In a vertical cable manager for rack cabinets, one part carries all the others. 20,000 a year, indoors. Widths run from its centre line, heights from the section's lower line, in mm.

- Height under 889; a flat rail lies 9 behind its front face.
- Eight hanging studs on its back: ±41; 35, 273.05, 615.95, 882.65.
- Four plastic combs, centred at 222.25 and 666.75, slide on from the sides, flush at ±55. Tabs 5.7 deep straddle an edge at ±49: 10 long at ±22.2 from each comb's centre, pairs 53.5 long overall at ±88.9 and ±177.8. Latch teeth 4 long sit at 39.4 to 41.5, ±133.35.
- Ties 12 wide pass through the 17 gap in each pair.
- Three collars, 68 x 176, at 134.5, 444.5, 754.5.
- Combs are pulled 10 N sideways, 147.5 in front.
- Places for cage nuts, M6 accessories with rear stops, and an M5 bonding screw.

The sideways pull sets the sheet. It twists the web by 1,475 Nmm, and beside a collar opening only 12.7 mm of web is left at a tie slot. With half the twist going each way, 1.5 mm DC01 sees 3 x 738 / (12.7 x 1.5²) = 77 MPa in shear, just under yield; 1.2 mm would see 121 MPa.

Two flanges reach back 9 mm to the rail. The tab slots run through the bends and stop 3 mm short of the flange's rear edge, so the flange stays continuous. Short slots have 0.3 mm of play at each end to place a comb, long ones 1 mm for heat. Each long slot widens inward over 15 mm for the tie.

At this volume a progressive die cuts the holes and presses the nine bridges that serve as accessory stops, and a brake folds the flanges. The M5 collar is drawn 1.5 mm to the rear, because the bare sheet gives too little thread. Black powder coats the plate.

The model, in CadQuery:

```python
"""Backplate."""

import cadquery as cq

U = 44.45  # rack unit, EIA-310
HEIGHT = 20 * U
STACK_GAP = 0.8  # between two sections, as between rack panels
PLAY = 0.3  # between a moulding and the bare steel; the coat takes 0.08 of it
END_PLAY = 1  # the same along a strip, which grows with heat
WIDTH = 110
SHEET, BEND_R = 1.5, 1.5
FLANGE, FLANGE_R = 9, 2
PUNCH_R = 0.8
SLOT_BACK = 6  # reach of the bend slots down the flange
SLOT_IN = 6  # and into the web
SLOT_R, OPENING_R = 1.5, 3  # corners of the long slots and of the brush openings, which the fingers twist
TIE_X, TIE_L = 47, 15  # each long slot widens under a strip's notch, so that a tie 12 wide passes round the strip's outer wall
SQUARE = 9.7  # 9.5 once coated: EIA-310 square hole, for the cage nut of an accessory
FOOT_Z = 25  # the lowest row: one square hole between two bridges
SQUARES = [(0, FOOT_Z), (-13, 322.5), (13, 337.5), (13, 563), (-13, 628), (-13, 648)]
ROUND_D, ROUND_Z = 8, 656
CROSS_L, CROSS_W = 44, 7.5  # cross slots
SEAT_D, SEAT_DROP = 12, 3  # the round seat under the middle of each
CROSS_ZS = [248, 284.5, 594, 866]
BRIDGE_L, BRIDGE_W, BRIDGE_X = 18, 7, 18  # bridges: stops behind the plate for the foot of an accessory
BRIDGE_H = 3.2
SPREAD = 0.3  # of a bridge's front and rear outlines, which gives its ramps the sheet's thickness
BRIDGES = [(-BRIDGE_X, z) for z in (FOOT_Z, 266.5, 582, 853)] + [(BRIDGE_X, z) for z in (FOOT_Z, 235, 303.5, 607.5, 878.5)]
EARTH_AT, EARTH_D, EARTH_H = (-15, 877), 5, 1.5  # M5 collar with a bare thread, for the cabinet's bonding lead
ROWS = 97  # between the two rows of tips
STRIP_ZS = [HEIGHT / 4, 3 * HEIGHT / 4]
BASE_IN = 10
TAB_L = 10
TAB_SPAN = 53.5  # over a pair of long tabs
SHORT_TAB_XS = [-U / 2, U / 2]
NOTCH_XS = [k * U for k in (-4, -2, 2, 4)]
LATCH_XS, WINDOW_L = [-3 * U, 3 * U], 7
TOOTH_IN = 7
FRAME_PITCH = 310
FRAME_ZS = [HEIGHT / 2 + k * FRAME_PITCH for k in (-1, 0, 1)]
COLLAR_W = 68
COLLAR_L = 176
BEND_SLOTS = [(WIDTH / 2 - SLOT_IN, WIDTH / 2 + SLOT_IN, z + x, length, radius) for z in STRIP_ZS
              for xs, length, radius in ((NOTCH_XS, TAB_SPAN + 2 * END_PLAY, SLOT_R), (SHORT_TAB_XS, TAB_L + 2 * PLAY, PUNCH_R)) for x in xs]
TIE_SLOTS = [(TIE_X, WIDTH / 2 - SHEET, z + x, TIE_L, SLOT_R) for z in STRIP_ZS for x in NOTCH_XS]
LATCH_HOLES = [(ROWS / 2 - BASE_IN, ROWS / 2 - TOOTH_IN + PLAY, z + x, WINDOW_L, PUNCH_R) for z in STRIP_ZS for x in LATCH_XS]


def rounded_punch(points, width, length, radius, depth):
    """Rectangular punches with rounded corners, from the front of the plate to the rear."""
    return cq.Workplane("XZ").pushPoints(points).rect(width, length).extrude(-depth).edges("|Y").fillet(radius)


channel = (
    cq.Workplane("XY", origin=(0, 0, STACK_GAP / 2))
    .box(WIDTH, FLANGE, HEIGHT - STACK_GAP, centered=(True, False, False))
    .edges("|Z and <Y").fillet(BEND_R + SHEET)
)
inside = (
    cq.Workplane("XY", origin=(0, SHEET, STACK_GAP / 2))
    .box(WIDTH - 2 * SHEET, FLANGE, HEIGHT - STACK_GAP, centered=(True, False, False))
    .edges("|Z and <Y").fillet(BEND_R)
)
plate = channel.cut(inside).edges("|X").edges(">Y").fillet(FLANGE_R)

# brush openings, and the holes and cross slots for accessories
plate = (
    plate
    .cut(rounded_punch([(0, z) for z in FRAME_ZS], COLLAR_W + 2 * PLAY, COLLAR_L + 2 * PLAY, OPENING_R, SHEET))
    .cut(rounded_punch(SQUARES, SQUARE, SQUARE, PUNCH_R, SHEET))
    .cut(cq.Workplane("XZ").center(0, ROUND_Z).circle(ROUND_D / 2).extrude(-SHEET))
    .cut(cq.Workplane("XZ").pushPoints([(0, z) for z in CROSS_ZS]).slot2D(CROSS_L, CROSS_W).extrude(-SHEET))
    .cut(cq.Workplane("XZ").pushPoints([(0, z - SEAT_DROP) for z in CROSS_ZS]).circle(SEAT_D / 2).extrude(-SHEET))
    .cut(cq.Workplane("XZ").pushPoints(BRIDGES).rect(BRIDGE_L, BRIDGE_W).extrude(-SHEET))
)

# slots for the strips' tongues and for ties, holes for the latches
for start, stop, z, length, radius in BEND_SLOTS + TIE_SLOTS + LATCH_HOLES:
    sides = [(side * (start + stop) / 2, z) for side in (-1, 1)]
    plate = plate.cut(rounded_punch(sides, stop - start, length, radius, SLOT_BACK))

# bridges, pressed to the rear
front, rear = [[(-foot, y), (BRIDGE_H - foot, y + BRIDGE_H), (foot - BRIDGE_H, y + BRIDGE_H), (foot, y)]
               for foot, y in ((BRIDGE_L / 2 - SPREAD, 0), (BRIDGE_L / 2 + SPREAD, SHEET))]
bridge = (
    cq.Workplane("XY", origin=(0, 0, -BRIDGE_W / 2))
    .polyline([(-BRIDGE_L / 2 - SPREAD, 0), *front, (BRIDGE_L / 2 + SPREAD, 0), *reversed(rear)])
    .close()
    .extrude(BRIDGE_W)
)
for x, z in BRIDGES:
    plate = plate.union(bridge.translate((x, 0, z)))

# earth collar, drawn to the rear
earth = cq.Workplane("XZ").center(*EARTH_AT)
plate = (
    plate
    .union(earth.circle((EARTH_D + SHEET) / 2).extrude(-SHEET - EARTH_H))
    .cut(earth.circle(EARTH_D / 2).extrude(-SHEET - EARTH_H))
)

result = plate
```
